- This is the front half of a toy robot's right arm, from shoulder to cuff. The elbow need not move.
- Datum: shoulder axis at the torso's side face. The arm starts 0.4 mm out from that face.
- Shoulder peg, shared with the rear half: a 19 mm square up to 4.2 mm out, then a 28.5 mm disc from 4.4 to 5.8 mm out. It passes 190 mN m.
- Wrist: vertical axis 43 mm out, cuff face 96.5 mm down. The hand's peg has a 12.1 mm shank with a 10 x 1.5 mm O-ring, needs a 12.4 mm bore, and has a 17.6 mm flange starting 3.4 mm above the cuff face. Its lug, 6.4 mm wide and reaching 11.8 mm from the axis, points at the torso at rest and must stop at 90°, where it points forward.
- Rear half: meets this one in the plane of both axes, with a rebate 1.06 mm deep. Its 2.3 x 8 screws reach 6 mm past the seam at (out, up) 23, 24; 42, −21.5; 26, −77.5 and 63, −77.5.
- Falls from tables; 100,000 needed yearly.

With no elbow joint to provide for, one shell can run from shoulder to cuff, which saves pieces and leaves nothing to break at the bend. It is injection moulded in ABS with 1.7 mm walls, and both joints are notches in the seam, so the mould needs no slides.

At the shoulder the wall is thickened to 3.65 mm round a 19.1 mm square opening. The square carries the 190 mN m, and the disc behind it can't pull through. The cuff is thickened to 3.2 mm so that the O-ring runs on a full-width bore, and a rib above it stops the hand's lug.

Four 4.2 mm bosses take the screws. Their pilot holes are at least 7.2 mm deep for 6 mm of screw, and run on toward the wall where they can, so that no thick plastic is left to sink the outer face. A 1 mm tongue fits the rebate.

The part in CadQuery (millimetres):

```python
"""Right arm front, drawn from behind: X runs out to the robot's right, Y up and Z rearward, from the floor at the robot's middle. The shoulder datum is at (44, 215.5, 0)."""

import math
import cadquery as cq

WALL = 1.7
DRAFT = 0.6  # bosses, ribs, pilot holes and the faced ends
SHUT_OFF_DRAFT = 3  # notches in a seam, where the halves of the mould meet
LIP_HEIGHT, LIP_OUTER, LIP_PLAY = 1, 0.84, 0.06  # stepped seam
LINE_WIDTH, LINE_DEPTH = 0.7, 0.3  # moulded line on the forearm
DEEP = 42  # further than any wall lies from its seam
SHOULDER_X, SHOULDER_Z = 44, 215.5
WRIST_X, WRIST_Z = 87, 119
WRIST_RANGE = (-90, 90)
SHOULDER_GAP = 0.4
SHOULDER_BALL = [(38, 0, 0), (39, 16, 0), (50.5, 32.5, 6), (58.5, 25.5, 10), (71, 21.5, 16), (80.5, 0, 22)]
PAULDRON_AT, PAULDRON_R, PAULDRON_DEPTH = (62.5, 233), 16.5, 18
UPPER_ARM_AT, UPPER_ARM_BEND, UPPER_ARM_R, UPPER_ARM_SWEEP = (69, 188), 17.5, 12, (-25, 110)
FOREARM = [(113, 0, 0), (114, 17, 0), (121, 24.5, 4), (127.5, 24.5, 3), (129.5, 22, 1), (143, 26, 40), (171, 24.5, 30), (181, 22.5, 2.5), (187.5, 16.5, 9), (193, 0, 0)]
FOREARM_LINE = (179.5, 22.8)  # (height, radius)
BUMP_Z, BUMP = 155.5, [(-31, 0, 16), (-27.5, 9, 5), (-20, 11.5, 2), (20, 11.5, 2), (27.5, 9, 5), (31, 0, 16)]
SCREW_D = 2.3
BOSS_D, PILOT_D, SHORT_PILOT, DEEPEST_PILOT = 4.2, 1.85, 7.2, 19
ARM_SCREWS = [(67, 239.5), (86, 194), (70, 138), (107, 138)]
SMALL_RING = 10
SQUEEZED = 1.2
SEAT = 3.2
FLANGE = 2.4
FLANGE_RISE = 2.6
LUG_RISE, LUG_HALF, STOP_RIB = 3, 3.2, 2.4
KEY_HALF = 9.5
KEY_LENGTH = 3.8
KEY_END = -SHOULDER_GAP - KEY_LENGTH

DOWN = cq.Vector(0, 0, -1)  # from the seam into the front half


def tan(degrees):
    return math.tan(math.radians(degrees))


def polar(radius, degrees):
    return cq.Vector(radius * math.cos(math.radians(degrees)), radius * math.sin(math.radians(degrees)), 0)


def outline(corners, inset=0.0):
    """A face through clockwise corners (x, y, radius), drawn in by inset."""
    points = [cq.Vector(x, y, 0) for x, y, _ in corners]
    ways = [(b - a).normalized() for a, b in zip(points, points[1:] + points[:1])]
    bends = []
    for point, before, after, corner in zip(points, ways[-1:] + ways, ways, corners):
        turn = math.atan2(before.cross(after).z, before.dot(after))
        point = point + cq.Vector(before.y + after.y, -before.x - after.x, 0) * (inset / (1 + before.dot(after)))
        radius = max(corner[2] + inset * math.copysign(1, turn), 0.3) if corner[2] else 0
        bends.append([point, before, after, radius * abs(math.tan(turn / 2))])
    for a, b in zip(bends, bends[1:] + bends[:1]):
        share = ((b[0] - a[0]).Length - 0.2) / max(a[3] + b[3], 1e-9)
        if share < 1:
            a[3], b[3] = a[3] * share, b[3] * share
    edges = []
    for (point, before, after, cut), following in zip(bends, bends[1:] + bends[:1]):
        if cut > 1e-6:
            edges.append(cq.Edge.makeTangentArc(point - before * cut, before, point + after * cut))
        edges.append(cq.Edge.makeLine(point + after * cut, following[0] - following[1] * following[3]))
    return cq.Face.makeFromWires(cq.Wire.assembleEdges(edges))


def rib(place, x0, x1, y0, y1, tip=0.0):
    """A rib: the rectangle holds at its tip, and grows toward its root."""
    height = DEEP + tip
    growth = 2 * height * tan(DRAFT)
    return (
        cq.Workplane(place)
        .workplane(offset=-DEEP)
        .center((x0 + x1) / 2, (y0 + y1) / 2)
        .rect(x1 - x0 + growth, y1 - y0 + growth)
        .extrude(height, taper=DRAFT)
    )


def turned(profile, at, heading, inset=0.0):
    """Half a body of revolution in front of the seam. Its axis lies in the seam, through at; the profile is (along, radius, corner) from axis to axis."""
    whole = outline(profile + [(s, -r, corner) for s, r, corner in profile[-2:0:-1]], inset)
    upper = outline([(-400, 0, 0), (-400, 100, 0), (400, 100, 0), (400, 0, 0)])
    half = whole.intersect(upper).Faces()[0]
    solid = cq.Solid.revolve(half, 180, cq.Vector(0, 0, 0), cq.Vector(-1, 0, 0))
    return cq.Workplane(obj=solid).rotate((0, 0, 0), (0, 0, 1), heading).translate((*at, 0))


def faced(body, at, heading, inset=0.0):
    """The body, faced off with draft across the axis through at; what lies ahead of at stays."""
    plane = cq.Plane(
        origin=cq.Vector(*at, 0) + polar(inset, heading),
        normal=polar(1, heading) + cq.Vector(0, 0, tan(DRAFT)),
    )
    return body.intersect(cq.Workplane(plane).rect(800, 800).extrude(400))


def dome(at, radius, height, inset=0.0):
    """Half an ellipsoid that stands on the seam."""
    r, h = radius - inset, -(height - inset)
    points = [(r * math.cos(t), h * math.sin(t)) for t in (k * math.pi / 12 for k in range(7))]
    return (
        cq.Workplane("XZ")
        .spline(points, tangents=[(0, h), (-r, 0)])
        .lineTo(0, 0)
        .close()
        .revolve(360, (0, 0), (0, 1))
        .rotate((0, 0, 0), (0, 0, 1), -100)
        .translate((*at, 0))
    )


def arm_bodies(inset):
    r, (start, end) = UPPER_ARM_R - inset, UPPER_ARM_SWEEP
    upper_arm = (
        cq.Workplane("XZ")
        .moveTo(UPPER_ARM_BEND - r, 0)
        .threePointArc((UPPER_ARM_BEND, -r), (UPPER_ARM_BEND + r, 0))
        .close()
        .revolve(end - start, (0, 0), (0, 1))
        .rotate((0, 0, 0), (0, 0, 1), start)
        .translate((*UPPER_ARM_AT, 0))
    )
    shoulder = faced(turned(SHOULDER_BALL, (0, SHOULDER_Z), 0, inset), (SHOULDER_X + SHOULDER_GAP, 0), 0, inset)
    forearm = faced(turned(FOREARM, (WRIST_X, 0), 90, inset), (0, WRIST_Z), 90, inset)
    return [shoulder, dome(PAULDRON_AT, PAULDRON_R, PAULDRON_DEPTH, inset), upper_arm, forearm, turned(BUMP, (WRIST_X, BUMP_Z), 0, inset)]


def skin(inset=0.0):
    """The outer body of a half shell, or, drawn in by its wall, the room inside."""
    first, *rest = [body.solids().val() for body in arm_bodies(inset)]
    return cq.Workplane(obj=first.fuse(*rest).clean())


def seam_face(inset):
    """The outline of a link on its seam, drawn in by inset."""
    first, *rest = [face for body in arm_bodies(inset) for face in body.faces(">Z").vals()]
    return first.fuse(*rest).clean()


def tongue():
    ring = seam_face(LIP_OUTER + LIP_PLAY).cut(seam_face(WALL - 0.04))
    return cq.Workplane().newObject([cq.Solid.extrudeLinear(face, cq.Vector(0, 0, LIP_HEIGHT)) for face in ring.Faces()])


def bosses(spots):
    """Round bosses: the diameter holds at the seam, and grows toward the root."""
    root = BOSS_D / 2 + DEEP * tan(DRAFT)
    return cq.Workplane().newObject([cq.Solid.makeCone(BOSS_D / 2, root, DEEP, cq.Vector(x, y, 0), DOWN) for x, y in spots])


def pilot(at, depth):
    """A pilot hole for a tapping screw, with a lead-in."""
    hole = cq.Solid.makeCone(PILOT_D / 2, PILOT_D / 2 - depth * tan(DRAFT), depth, cq.Vector(*at, 0), DOWN)
    mouth = cq.Solid.makeCone(SCREW_D / 2 + 0.3, 0.5, 0.95, cq.Vector(*at, 0.2), DOWN)
    return cq.Workplane(obj=hole).union(cq.Workplane(obj=mouth))


def cored_pilots(spots, room):
    """Pilot holes that core their bosses down to the wall."""
    def wall(at):
        line = cq.Edge.makeLine(at + cq.Vector(0, 0, 1), at + DOWN * DEEP)
        return max(-vertex.Z for vertex in line.intersect(room.val()).Vertices())

    holes = []
    for at in spots:
        depth = min(wall(cq.Vector(*at, 0) + polar(PILOT_D / 2 - 0.1, 45 + 90 * k)) for k in range(4))
        holes.append(pilot(at, min(max(round(depth, 1), SHORT_PILOT), DEEPEST_PILOT)))
    return holes


# The places of the friction joints: X runs along the axis, toward the torso at the shoulder and up into the cuff at the wrist
SHOULDER = cq.Plane(origin=(SHOULDER_X, SHOULDER_Z, 0), xDir=(-1, 0, 0), normal=(0, 0, 1))
WRIST = cq.Plane(origin=(WRIST_X, WRIST_Z, 0), xDir=(0, 1, 0), normal=(0, 0, 1))
SEAT_RADIUS = SMALL_RING / 2 + SQUEEZED


def stop_rib(angle):
    """The rib that a peg's lug meets at that angle."""
    flange = SEAT_RADIUS + FLANGE_RISE
    corner = polar(flange + LUG_RISE, angle) + polar(LUG_HALF, angle + 90)
    tip = math.sqrt((flange + 0.4) ** 2 - corner.x ** 2)
    return rib(WRIST, 0.9, SEAT + FLANGE + 0.4, corner.x - STOP_RIB - 0.04, corner.x - 0.04, -tip)


def arm_ribs():
    """Seats for the shoulder peg's square and for the wrist."""
    flange = SEAT_RADIUS + FLANGE_RISE
    square_seat = rib(SHOULDER, KEY_END + 0.15, -SHOULDER_GAP - 0.8, -KEY_HALF - 3, KEY_HALF + 3)
    return [square_seat, rib(WRIST, 0.6, SEAT, -flange, flange), stop_rib(WRIST_RANGE[1])]


def arm_openings():
    half, flare = KEY_HALF + 0.05, tan(SHUT_OFF_DRAFT)
    key = (
        cq.Workplane("YZ", origin=(SHOULDER_X - KEY_END + 0.5, SHOULDER_Z, 0))
        .polyline([(-half - 3 * flare, 3), (-half + half * flare, -half), (half - half * flare, -half), (half + 3 * flare, 3)])
        .close()
        .extrude(-(60 - KEY_END + 0.5))
    )
    # A half round notch in the seam; it runs straight on through the lip
    bore = (
        cq.Workplane("XZ", origin=(WRIST_X, WRIST_Z + SEAT + 0.5, 0))
        .moveTo(-SEAT_RADIUS, 3)
        .lineTo(-SEAT_RADIUS, 0)
        .threePointArc((0, -SEAT_RADIUS), (SEAT_RADIUS, 0))
        .lineTo(SEAT_RADIUS, 3)
        .close()
        .extrude(90 + SEAT + 0.5)
    )
    return [key, bore]


def forearm_line():
    """The moulded line round the top of the forearm."""
    height, radius = FOREARM_LINE
    return (
        cq.Workplane("XY")
        .polyline([(radius - LINE_DEPTH, height), (radius + LINE_DEPTH, height - LINE_WIDTH), (radius + LINE_DEPTH, height + LINE_WIDTH)])
        .close()
        .revolve(360, (0, 0), (0, 1))
        .rotate((0, 0, 0), (0, 1, 0), 100)
        .translate((WRIST_X, 0, 0))
    )


def make_right_arm_front():
    room = skin(WALL)
    hollow = room
    for solid in arm_ribs():
        hollow = hollow.cut(solid)
    hollow = hollow.cut(bosses(ARM_SCREWS))

    shell = skin().cut(forearm_line()).cut(hollow).union(tongue())
    for opening in arm_openings() + cored_pilots(ARM_SCREWS, room):
        shell = shell.cut(opening)
    return shell


result = make_right_arm_front()
```
